- Guards a pump impeller that an owner, or a child of 3, can reach once the cleaner's lid is open. ISO 13857 applies: slots of 4 to 6 mm need 20 mm to the blades.
- Datum: top of the deck, on the impeller's axis. The blades' highest point is 12.4 below it.
- Deck opening: 82.6 across. Screw bosses under the deck at 53 either side of the axis, for 3.5 screws.
- From below, a foam ring 72 × 82 presses against this part at deck level and must be sealed all round.
- From above, the shut lid's collar, 75 inside and 80 outside, comes to rest 2.5 above the deck.
- Passes 14.5 m³/h upward with little loss. It comes off with a tool to clear a jam.
- Under water, chlorinated or salt. 20,000 a year.

A flat grille in the deck would stand only about 15 mm from the blades, too near for a 5 mm slot. I therefore stand the bars up: six concentric rings, 9 mm high, put the outer face 21.4 mm away. The rings are 1.5 thick at a pitch of 6.4, which leaves 4.9 at the foot and 5.1 at the top. Eight spokes tie them, and one runs on across the centre so that the middle hole is split too.

The outer ring, 73.6 across, fits inside the lid's collar. Outside it a flat flange, 2.5 thick and 87.6 across, does three jobs: it rests on the deck round the opening, closes the foam ring from above and stops the collar at the right height. Two ears reach the screws at 53.

It is one ASA moulding. Thin upright rings taper with the draft and pull straight out of the core, so no slides are needed.

CAD program (CadQuery, mm):

```python
"""Impeller cover."""

import math
import cadquery as cq

WALL = 2.5
DRAFT = 0.7
CLEAR = {2.9: 3.2, 3.5: 3.8, 4.2: 4.5}
IMPELLER_D = 70
GUARD_SCREW = 53
GUARD_RINGS, GUARD_PITCH, GUARD_BAR, GUARD_HEIGHT = 6, 6.4, 1.5, 9  # slots of 5, and 20 from the blades: ISO 13857 for children


def ring(r):
    """A guard ring, r to its outside at the foot and narrowing upward."""
    lean = GUARD_HEIGHT * math.tan(math.radians(DRAFT))
    profile = [(r - GUARD_BAR, 0), (r, 0), (r - lean, GUARD_HEIGHT), (r - GUARD_BAR + lean, GUARD_HEIGHT)]
    return cq.Workplane("XZ").polyline(profile).close().revolve(360, (0, 0, 0), (0, 1, 0))


def rib(x0, x1):
    """A guard bar along x, narrowing upward."""
    return cq.Workplane("XY").center((x0 + x1) / 2, 0).rect(x1 - x0, GUARD_BAR).extrude(GUARD_HEIGHT, taper=DRAFT)


outer, half = IMPELLER_D / 2 + 1.8, GUARD_BAR / 2
radii = [outer - k * GUARD_PITCH for k in range(GUARD_RINGS)]

cover = (
    cq.Workplane("XY")
    .circle(outer + 7)
    .extrude(WALL)
    .union(cq.Workplane("XY").slot2D(2 * GUARD_SCREW + 12, 12, 90).extrude(WALL))
    .faces(">Z")
    .workplane(origin=(0, 0, 0))
    .hole(2 * (outer - 1))
    .pushPoints([(0, -GUARD_SCREW), (0, GUARD_SCREW)])
    .hole(CLEAR[3.5])
)
for r in radii:
    cover = cover.union(ring(r))
for k in range(8):
    start = radii[-1] - half if k else half - radii[-1]
    cover = cover.union(rib(start, outer - half).rotate((0, 0, 0), (0, 0, 1), k * 45))

result = cover
```
